- Carries the lower run of a toothed rubber track under a robot's flat aluminium floor. Half the robot, 280 N, rests on it.
- Datum: x from midway between the axles, z outward from the robot's centre plane, depth down from the floor.
- The floor ends at x ±243.
- Belt teeth: z 23 to 166, tips 3.3 deep, running both ways.
- Wheels of radius 65.3 turn on axles at x ±285, 57.5 above the floor's underside. Inner flanges end at z 22; outer wheels start at z 167.
- Rollers: x ±(190 to 230), z 174 to 186.
- Screw heads under the floor, 7.6 wide and 2.2 deep: (±211, 68), (±211, 128), (±158, 128), (±178, 177), (0 and ±120, 182.5).
- Nuts, 6.3 wide and 1.5 deep, with screw ends 2.5 deep: (±76, 40), (±134, 40).
- Wet grit; temperature swings of 40 K.
- 12 a year.

Rubber teeth have to slide here wet and without grease, so the plate is acetal. At 3 mm thick it lies 0.3 mm above the tooth tips and hides the screw heads within its outline 0.8 mm deep in 10 mm holes and open notches. The nuts get 8 mm holes, and their screws end 0.5 mm short of the plate's sliding face.

It reaches to x ±250, about 2 mm short of the wheels. Each end is milled to a ramp, 2.5 mm deep over 15 mm (9.5°), so a tooth pushed upward rides on and doesn't strike an edge. The last 7 mm stand out past the floor. With 280 N on the very tip, spread along a whole tooth of 143 mm, the ramp bends at 35 MPa at most; acetal yields at about 65 MPa. Beyond x ±170 the plate stops at z 166, clear of rollers and outer wheels.

Acetal grows more than the aluminium floor: 143 mm x 0.087 mm/m K x 40 K = 0.5 mm between the inner and outer screws. So four countersunk screws at x ±52 fix it, and four at x ±195 sit in countersunk slots with 1.2 mm of play each way. The outline is laser-cut.

CAD program (CadQuery, mm):

```python
"""Slide plate: y is the brief's z, outward from the centre plane; z is the depth below the floor."""

import cadquery as cq

TRACK_Z, TRACK_TEETH_TO = (23, 188), 166    # main belt, from the centre plane
SLIDE_T = 3
BULKHEAD_X = 211
BAY_WALL_X = 178
SIDE_Z = 188
SIDE_X = 182
SLIDE_X = 250
SLIDE_RAMP = (15, 2.5)
SILL_Z = 177
SILL_SCREWS = (-120, 0, 120)
SKIN_SCREWS = [(e * x, z) for e in (-1, 1) for x, z in [(BULKHEAD_X, 68), (BULKHEAD_X, 128), (158, 128), (BAY_WALL_X, 177)]]
SILL_ROW = [(x, (SILL_Z + SIDE_Z) / 2) for x in SILL_SCREWS]
SLIDE_SCREWS = [(x, z) for x in (-52, 52) for z in (45, 165)]
SLOT_SCREWS, SLOT_PLAY, SLIDE_HEAD = [(x, z) for x in (-195, 195) for z in (45, 100)], 1.2, 1.12 * 3  # they hold the slide plate's ends, which grow with heat
CONVERTER_X, CONVERTER_Z, CONVERTER_SCREWS = 105, 40, (-29, 29)  # the nuts under the floor: 29 to either side of x ±105, 40 from the centre plane
CLEAR = {2: 2.4, 2.5: 2.9, 2.9: 3.4, 3: 3.4, 3.5: 4, 4: 4.5, 5: 5.5, 6: 6.6}

CONVERTER_HOLES = [(e * CONVERTER_X + x, CONVERTER_Z) for e in (-1, 1) for x in CONVERTER_SCREWS]

(ramp, deep), shank = SLIDE_RAMP, CLEAR[3] / 2
half = [(SLIDE_X, TRACK_Z[0]), (SLIDE_X, TRACK_TEETH_TO), (SIDE_X - 12, TRACK_TEETH_TO), (SIDE_X - 12, SIDE_Z)]
plate = (
    cq.Workplane("XY")
    .polyline(half + [(-x, z) for x, z in half[::-1]])
    .close()
    .extrude(SLIDE_T)
    .edges("|Z exc (<X or >X or >Y)")
    .fillet(3)
    .edges("|Z and (<X or >X or >Y)")
    .fillet(6)
)

for e in (-1, 1):
    plate = plate.cut(
        cq.Workplane("XZ")
        .polyline([(e * (SLIDE_X - ramp), SLIDE_T), (e * SLIDE_X, SLIDE_T - deep), (e * SLIDE_X, SLIDE_T)])
        .close()
        .extrude(-SIDE_Z)
    )

for x, z in SILL_ROW:
    plate = plate.cut(
        cq.Workplane("XY")
        .center(x, SIDE_Z)
        .rect(10, 2 * (SIDE_Z - z + 5))
        .extrude(SLIDE_T)
        .edges("|Z")
        .fillet(4)
    )

plate = (
    plate.faces(">Z")
    .workplane(origin=(0, 0, SLIDE_T))
    .pushPoints([(x, z) for x, z in SKIN_SCREWS if z < TRACK_TEETH_TO])
    .hole(10)
    .pushPoints(CONVERTER_HOLES)
    .hole(8)
    .pushPoints(SLIDE_SCREWS)
    .cskHole(CLEAR[3], 2 * SLIDE_HEAD, 90)
)

for x, z in SLOT_SCREWS:
    slot = cq.Workplane("XY").center(x, z).slot2D(2 * (SLOT_PLAY + shank), 2 * shank).extrude(SLIDE_T)
    seat = (
        cq.Workplane("XY", origin=(x, z, SLIDE_T - SLIDE_HEAD + shank))
        .slot2D(2 * (SLOT_PLAY + shank), 2 * shank)
        .workplane(offset=SLIDE_HEAD - shank)
        .slot2D(2 * (SLOT_PLAY + SLIDE_HEAD), 2 * SLIDE_HEAD)
        .loft(ruled=True)
    )
    plate = plate.cut(slot).cut(seat)

result = plate
```
